A pool cleaner with a flooded hull needs lift high in its tail, so that it turns upright under water. 30,000 are needed a year.

Datum: x from the centre line, y rearward from midway between the axles, z up from the tracks' underside.

- Displace at least 0.65 litre, as high as possible.
- The room lies under a sloping skin 3 mm thick, symmetrical about x = 0. Its outer face passes (x, y) = (0, 211), (72, 201), (101, 172), (113, 122), (122, 64) at z = 176, and (0, 177), (65, 159), (98, 112), (104, 83), (109, 47) at z = 209 to 211.
- A pump cage stands at x = 0, y = 94, with a radius of 52.4 at z = 168 and 50.7 at z = 202. Water must reach it all round, and it comes out upward.
- Screw heads below reach z = 163.
- Chlorinated water, 25 kPa.

Lift without a sealed shell points to closed-cell foam, which a scratch cannot flood. It is foamed in a shut mould, because the outside has to follow a doubly curved skin and sawn blocks would waste room there.

The block fills the slope from z = 168 to 220 and from y = 50 to 190. Its foot stays 5 mm above the screw heads. A slot, open to the front, makes it a U round the pump. The slot's radius is 62 mm at the top and drafts to about 60 mm at the foot, which leaves roughly 8 mm of water round the widest part of the cage there.

What remains is about 0.76 litre, or 7.5 N of lift before the foam's own weight. Upright, that lift presses the float against the skin. Upside down it pulls the other way with the same force, so the float is bonded to the skin. How much the foam shrinks at 25 kPa has to be tested.

CAD program (CadQuery, mm):

```python
"""Top float. Closed-cell foam high in the tail, which rights the robot under water; the pump stands in its slot."""

import math
import cadquery as cq

AXLE_Y, AXLE_Z = 156, 88
SHELL_WALL = 3
DECK_Z = 162
HULL_HALF = 144
HULL_ARCS = [(-AXLE_Y, AXLE_Z, 74, 270, 90),  # y, z, radius, from, to
             (171, 106, 56, 90, 1),
             (162, 114, 100, 0, -90)]
TAIL_Y = 228.1
TOP_FLOAT_Y, TOP_FLOAT_Z, TOP_FLOAT_R = (50, 190), (168, 220), 62
SEAM_Y = 24
SEAM_LEAN = 0.24
LIP_Z, LIP_Y, LIP_RISE = 202, -144, 0.17
PUMP_Y = 94
COWL_LIP = [(0, 153), (32, 149), (60, 136), (82, 112), (93, 87), (98, 61), (100, 35), (100, 8)]
RAMP = [[(0, 226.8, 105), (38, 226.8, 105), (72, 226.6, 105), (94, 222.5, 105), (106, 206, 105), (126, 140, 105), (140, 70, 105), (141, 8, 105)],
        [(0, 225.8, 133), (38, 225.5, 133), (72, 224.2, 133), (94, 219, 133), (105, 204, 133), (124, 140, 133), (136, 70, 133), (137, 8, 133)],
        [(0, 221, 156), (38, 220, 156), (72, 216, 156), (93, 209, 156), (103, 196, 156), (119, 136, 156), (130, 68, 156), (132, 8, 156)],
        [(0, 211, 176), (38, 209, 176), (72, 201, 176), (92, 189, 176), (101, 172, 176), (113, 122, 176), (122, 64, 176), (125, 8, 176)],
        [(0, 194, 195), (37, 191, 195), (69, 179, 195), (90, 161, 195), (100, 139, 195), (108, 102, 195), (115, 56, 195), (118, 8, 195)],
        [(0, 177, 211), (35, 173, 211), (65, 159, 211), (87, 137, 211), (98, 112, 211), (104, 83, 210), (109, 47, 209), (112, 8, 207)],
        [(0, 164, 227), (33, 160, 226), (62, 146, 225), (84, 122, 224), (96, 96, 223), (101, 70, 221), (105, 40, 219), (107, 8, 216)],
        [(0, 156, 240), (32, 152, 239), (61, 139, 237), (83, 115, 235), (94, 89, 232), (99, 63, 229), (102, 36, 226), (103, 8, 222)]]
RAMP_BLEND = 14  # its foot runs into deck and tail with this radius


def polar(radius, angle, about=(0, 0)):
    return about[0] + radius * math.cos(math.radians(angle)), about[1] + radius * math.sin(math.radians(angle))


def between(values):
    """The values with one more between each two, on a curve that never overshoots them."""
    rates = [b - a for a, b in zip(values, values[1:])]
    slopes = [rates[0], *(2 * p * q / (p + q) if p * q > 0 else 0 for p, q in zip(rates, rates[1:])), rates[-1]]
    return [v for a, b, p, q in zip(values, values[1:], slopes, slopes[1:]) for v in (a, (a + b) / 2 + (p - q) / 8)] + [values[-1]]


def flowing(rings, wall):
    """The room inside a smooth skin through half rings, mirrored about x = 0. It runs past the first ring and stops a wall short of the last."""
    columns = [[cq.Vector(*p) for p in zip(*(between(list(axis)) for axis in zip(*column)))] for column in zip(*rings)]
    rows = [[cq.Vector(-p.x, p.y, p.z) for p in row[:0:-1]] + list(row) for row in zip(*columns)]
    steps = [sum((row[k + 1] - row[k]).Length for row in rows) / len(rows) for k in range(len(rows[0]) - 1)]
    marks, middle = [sum(steps[:k]) for k in range(len(steps) + 1)], len(steps) // 2

    normals = []
    for i, row in enumerate(rows):
        curve = cq.Edge.makeSpline(row, parameters=marks)
        before, after = rows[max(i - 1, 0)], rows[min(i + 1, len(rows) - 1)]
        normals.append([curve.tangentAt(mark, mode="parameter").cross(b - a).normalized() for mark, a, b in zip(marks, before, after)])
    row = rows[len(rows) // 2]
    way = math.copysign(wall, normals[len(rows) // 2][middle].dot(cq.Vector(0, row[0].y - row[middle].y, 0)))
    inner = [[p + n * way for p, n in zip(*pair)] for pair in zip(rows, normals)]

    for end, near, past in ((0, 1, 1), (-1, -2, -wall)):
        out = cq.Vector(1, 0, 0).cross(rows[end][0] - rows[end][middle]).normalized()
        out = out * math.copysign(1, out.dot(rows[end][0] - rows[near][0]))
        runs = [out if past < 0 else p - q for p, q in zip(rows[end], rows[near])]
        inner[end] = [p + run * ((past - (p - rows[end][middle]).dot(out)) / run.dot(out)) for p, run in zip(inner[end], runs)]

    return cq.Solid.makeLoft([
        cq.Wire.assembleEdges([cq.Edge.makeSpline(row, parameters=marks), cq.Edge.makeLine(row[-1], row[0])])
        for row in inner
    ])


def lip(y):
    """Height of the slanted plane on which the cowl sits."""
    return LIP_Z + LIP_RISE * (y - LIP_Y)


def on_lip(plan):
    return [(x, y, lip(y)) for x, y in plan]


def seam():
    """All that lies behind the leaning seam between hood and cowl."""
    line = [(SEAM_Y + SEAM_LEAN * (z - DECK_Z), z) for z in (100, 300)]
    return cq.Workplane("YZ").polyline([*line, (300, 300), (300, 100)]).close().extrude(200, both=True)


def hull(wall):
    arcs = []
    for y, z, radius, first, last in HULL_ARCS:
        if last < 0:  # starts at the edge on which the tail's skirt meets the heel
            first = -math.degrees(math.acos((TAIL_Y - wall - y) / (radius - wall)))
        arcs.append([polar(radius - wall, angle, (y, z)) for angle in (first, (first + last) / 2, last)])
    nose, tail, heel = arcs
    return (
        cq.Workplane("YZ", origin=(-HULL_HALF, 0, 0))
        .moveTo(*nose[0])
        .threePointArc(nose[1], nose[2])
        .lineTo(*tail[0])
        .threePointArc(tail[1], tail[2])
        .lineTo(*heel[0])
        .threePointArc(heel[1], heel[2])
        .close()
        .extrude(2 * HULL_HALF)
    )


def ramp(wall):
    """The slope that rises from the tail to the cowl, blended into the deck round it."""
    slope = cq.Workplane(obj=flowing([*RAMP, on_lip(COWL_LIP)], wall))
    body = hull(wall).union(slope).intersect(seam())
    face = max(body.faces("%BSPLINE").vals(), key=lambda f: f.Area())
    foot = [edge for edge in face.Edges() if edge.BoundingBox().zmax < DECK_Z + 1]
    return body.newObject(foot).fillet(RAMP_BLEND + wall)


height = TOP_FLOAT_Z[1] - TOP_FLOAT_Z[0]

block = (
    cq.Workplane("XY", origin=(0, 0, TOP_FLOAT_Z[0]))
    .center(0, sum(TOP_FLOAT_Y) / 2)
    .rect(300, TOP_FLOAT_Y[1] - TOP_FLOAT_Y[0])
    .extrude(height, taper=2)
)

slot_end, slot_bend = PUMP_Y + TOP_FLOAT_R, TOP_FLOAT_R - 0.5
slot = (
    cq.Workplane("XY", origin=(0, 0, TOP_FLOAT_Z[1]))
    .moveTo(-TOP_FLOAT_R, -50)
    .lineTo(TOP_FLOAT_R, -50)
    .lineTo(TOP_FLOAT_R, slot_end - slot_bend)
    .tangentArcPoint((0.5, slot_end), relative=False)
    .lineTo(-0.5, slot_end)
    .tangentArcPoint((-TOP_FLOAT_R, slot_end - slot_bend), relative=False)
    .close()
    .extrude(-height, taper=2)
)

foam = ramp(SHELL_WALL).intersect(block).cut(slot)

result = foam
```
